This is the base of a plug-in fan tray that slides into a switch bay 99 wide and 42 high, mouth rounded 1. Datum: x from the middle, y back from the tray's front, z up from its underside.

- Inner sheets, up to 96 wide, have 2.8 holes each side at (y, z) = (17, 34.5), (33, 34.5), (43.5, 10), (43.5, 31), (87, 34.5), and below at x ±30, y 9.
- Fans fill z 1 to 41.
- The faceplate's ears end at y 0.9. Captive-screw tails, 4.3 across, pass them at (x, z) = (-55, 31.05) and (55, 10.45), are flared behind 1.8 of sheet, and clamp to the chassis.
- Two bridge tabs, 6 x 0.9, at x ±11.6, y 95.05, bring 24 N.
- A connector ends at y 110.35; guard it when the tray stands on end.
- The bay's left wall has a key 3 thick at z 20.75, from y 99.8. An inverted tray must stop on it.

We build 40,000 a year.

The fans leave 1 mm below them and no room for a roof, so the carrier is a channel of 0.9 sheet with a floor unbroken under the fans. It is galvanised DX51D from a progressive die, which needs no coating afterwards.

It is 98 wide, 0.5 clear of the bay at each side. The fixing holes are countersunk from outside for flush rivets, because raised heads would use up that gap.

A lug bends out of each wall behind its ear, high on the left and low on the right, and takes the screw's clamp load. Its hole is countersunk at the back, so the flared tail does not hold the tray off the chassis.

Floor and walls run to y 112, 1.65 past the connector. The walls' top corners slope down there to lead into the bay. The left wall alone has a slot, 4 x 13, for the key; inverted, the plain wall meets it. Two floor slots, 6.6 x 1.1, take the bridge's tabs.

The model, in FreeCAD:

```python
"""Carrier."""

import math

import FreeCAD as App
import Part
from FreeCAD import Vector

T = 0.9
R = 1.0
BEND = R + T
CORNER, NOTCH_R = 0.5, 1  # punched corners, small and large
WIDTH, HEIGHT = 98, 41.5  # the floor runs unbroken under the fans, and the steel stands 0.5 over them
INSIDE = WIDTH / 2 - T
PLAY = 0.1  # between sheets that nest; the rivets close it
RIVET_HEAD = 4.2
RIVET_CONE = 120
SINK_HOLE = 2.5
FRONT = 3.2  # the floor begins here, outside the faceplate's foot
WALL_LOW, WALL_STEP, WALL_END, WALL_R = HEIGHT - 1.6, 40, 102.5, 2
DEPTH, GUARD_Z = 112, 27  # floor and walls run on past the connector and guard it; the slope leads into the bay
KEY_WIDTH, KEY_DEPTH = 4, 13  # a slot in the left wall takes the bay's key; turned over, the right wall meets it before the connector mates
KEY = [(DEPTH - y, (HEIGHT + side * KEY_WIDTH) / 2, NOTCH_R) for y, side in ((0, 1), (KEY_DEPTH, 1), (KEY_DEPTH, -1), (0, -1))]
WALL_TOP = [(WALL_STEP, WALL_LOW), (WALL_STEP, HEIGHT), (WALL_END, HEIGHT, WALL_R), (DEPTH, GUARD_Z, WALL_R)]
LUG_TIP, LUG_Z, LUG_WIDTH, LUG_R, LUG_HOLE = 59.7, 3, 16, 0.75, 4.7  # a lug of each wall backs the ear and carries the thumbscrew's load
FACE_RIVET, COVER_RIVET, BRIDGE_RIVET = [(y, HEIGHT - 7) for y in (17, 33, 87)]  # (y, z) in each wall
BRACKET_RIVETS = [(43.5, 10), (43.5, 31)]
WALL_RIVETS = [COVER_RIVET, BRIDGE_RIVET, *BRACKET_RIVETS]
FLOOR_RIVETS = [(-30, 9), (30, 9)]  # (x, y)
BRIDGE_Y = (81, 95.5)
TAB_X, TAB_WIDTH = 11.6, 6  # the tabs lead the mating force into the floor
TAB_SLOT = (TAB_WIDTH + 0.6, T + 2 * PLAY)
THUMBS = [(side * 55, HEIGHT / 2 - side * 10.3) for side in (-1, 1)]
TAIL_D = 4.3
FLARE = 0.45


def fillet(body, radius, *points):
    """Round the edges whose middles lie nearest to these points."""
    edges = [min(body.Edges, key=lambda edge: edge.CenterOfMass.distanceToPoint(point)) for point in points]
    return body.makeFillet(radius, edges)


def prism(points, direction):
    """A solid swept from the closed outline through these points."""
    return Part.Face(Part.makePolygon([*points, points[0]])).extrude(direction)


def plate(x, corners, width, radius=CORNER):
    """A plate of this width about x, with rounded corners (y, z); a third number gives a corner its own radius."""
    body = prism([Vector(x - width / 2, *corner[:2]) for corner in corners], Vector(width, 0, 0))
    for y, z, r in [(*corner, radius)[:3] for corner in corners]:
        if r:
            body = fillet(body, r, Vector(x, y, z))
    return body


def channel(width, radius, z=0):
    """A block over the whole depth, standing on z, with its lower long edges rounded."""
    block = Part.makeBox(width, DEPTH, HEIGHT, Vector(-width / 2, 0, z))
    return fillet(block, radius, *[Vector(side * width / 2, DEPTH / 2, z) for side in (-1, 1)])


def sink(point, direction, hole, head, angle):
    """A countersunk hole through the sheet, from its head at this point."""
    cone = Part.makeCone(head / 2, 0, head / 2 / math.tan(math.radians(angle / 2)), point, direction)
    return Part.makeCylinder(hole / 2, T, point, direction).fuse(cone)


half = WIDTH / 2
carrier = channel(WIDTH, BEND).cut(channel(2 * INSIDE, R, T))

# the walls' outline
carrier = carrier.common(
    plate(0, [(DEPTH, -1, 0), (FRONT, -1, 0), (FRONT, LUG_Z), (T, LUG_Z), (T, WALL_LOW), *WALL_TOP], 2 * WIDTH)
)

lug = prism(
    [
        Vector(x, y, LUG_Z)
        for x, y in [(INSIDE, FRONT), (INSIDE, T), (LUG_TIP, T), (LUG_TIP, 2 * T), (half, 2 * T), (half, FRONT)]
    ],
    Vector(0, 0, LUG_WIDTH),
)
lug = fillet(lug, LUG_R + T, Vector(INSIDE, T, LUG_Z + LUG_WIDTH / 2))
lug = fillet(lug, LUG_R, Vector(half, 2 * T, LUG_Z + LUG_WIDTH / 2))
lug = fillet(lug, NOTCH_R, *[Vector(LUG_TIP, 1.5 * T, z) for z in (LUG_Z, LUG_Z + LUG_WIDTH)])
relief = Part.makeBox(
    2 * BEND, 2 * FRONT, HEIGHT / 2, Vector(INSIDE - BEND, -FRONT, LUG_Z + LUG_WIDTH + T - HEIGHT / 2)
)
for turn in (0, 180):  # low on the right, high on the left
    axis = Vector(0, 0, HEIGHT / 2), Vector(0, 1, 0)
    carrier = carrier.cut(relief.rotated(*axis, turn)).fuse(lug.rotated(*axis, turn))
carrier = carrier.removeSplitter()

for x, z in THUMBS:
    carrier = carrier.cut(sink(Vector(x, 2 * T, z), Vector(0, -1, 0), LUG_HOLE, TAIL_D + 2 * FLARE, 90))

# the key's slot, with a rounded mouth
carrier = carrier.cut(
    plate(
        T / 2 - half,
        [(DEPTH + 1, HEIGHT, 0), (DEPTH, HEIGHT, 0), *KEY, (DEPTH, 0, 0), (DEPTH + 1, 0, 0)],
        T,
    )
)

for side in (-1, 1):
    corner = Vector(side * TAB_X - TAB_SLOT[0] / 2, BRIDGE_Y[1] - T / 2 - TAB_SLOT[1] / 2, 0)
    carrier = carrier.cut(Part.makeBox(*TAB_SLOT, T, corner))

rivets = [FACE_RIVET, *WALL_RIVETS]
heads = [(Vector(side * half, y, z), Vector(-side, 0, 0)) for side in (1, -1) for y, z in rivets]
heads += [(Vector(x, y, 0), Vector(0, 0, 1)) for x, y in FLOOR_RIVETS]
for point, direction in heads:
    carrier = carrier.cut(sink(point, direction, SINK_HOLE, RIVET_HEAD, RIVET_CONE))

result = carrier.removeSplitter()
Part.show(result)
```
